- Two of these, 1,200 a year, support an 8 mm steel table top under a robot arm, one on each side of its base, with centres 105 mm from the arm's axis.
- Each is welded between two frame members whose inner sides are 690 mm apart, and to the top above it.
- The arm's axis lies 87 mm from the middle of the span. Its four fixing bolts come through the top on a circle of 152 mm round that axis, 54 mm from it toward either bearer, and must stay clear.
- Load: the arm tilts the top with up to 200 N m and weighs 27 kg with its payload.
- One of the two also carries a drawer's runner from below, on two M4 screws, 8 mm long, 250 mm each way from the middle, through 1.5 mm sheet. Both are to be the same piece.

The tilting moment acts as a pair of forces 210 mm apart: 200 / 0.21 = 950 N, plus half the arm's weight, so about 1,085 N on one bearer. At 258 mm from one end of a 690 mm span that bends it with 175 N m. A 40 × 40 × 4 square tube in S235, with a section modulus near 5,800 mm³, then sees 30 MPa, even without help from the top welded to it.

At 40 mm wide, its near side lies 85 mm from the arm's axis, well clear of the bolts at 54. It is sawn square to 690 mm and butts between the frame members.

The runner's screws are tapped into the underside, where the 4 mm wall gives M4 more than five turns. Both bearers get the two holes. The unused pair costs less than a second part to keep apart in the weld shop.

The part in CadQuery (millimetres):

```python
"""Bearer."""

import cadquery as cq

FRAME_W = 770
TUBE = 40
TUBE_WALL = 4
TUBE_R = 6
PANEL_M = 4
TRAY_SCREWS = (-250, 250)
CROSS_L = FRAME_W - 2 * TUBE

length = CROSS_L
under = TRAY_SCREWS

bore = (
    cq.Workplane("XY")
    .box(length, TUBE - 2 * TUBE_WALL, TUBE - 2 * TUBE_WALL)
    .edges("|X")
    .fillet(TUBE_R - TUBE_WALL)
)

# Tapped holes under the tube look down, for the drawer's runner.
tube_holes = (
    cq.Workplane("XY", origin=(0, 0, -TUBE / 2))
    .pushPoints([(x, 0) for x in under])
    .circle(PANEL_M / 2)
    .extrude(TUBE_WALL + 1)
)

tube = (
    cq.Workplane("XY")
    .box(length, TUBE, TUBE)
    .edges("|X")
    .fillet(TUBE_R)
    .cut(bore)
    .cut(tube_holes)
)

result = tube
```
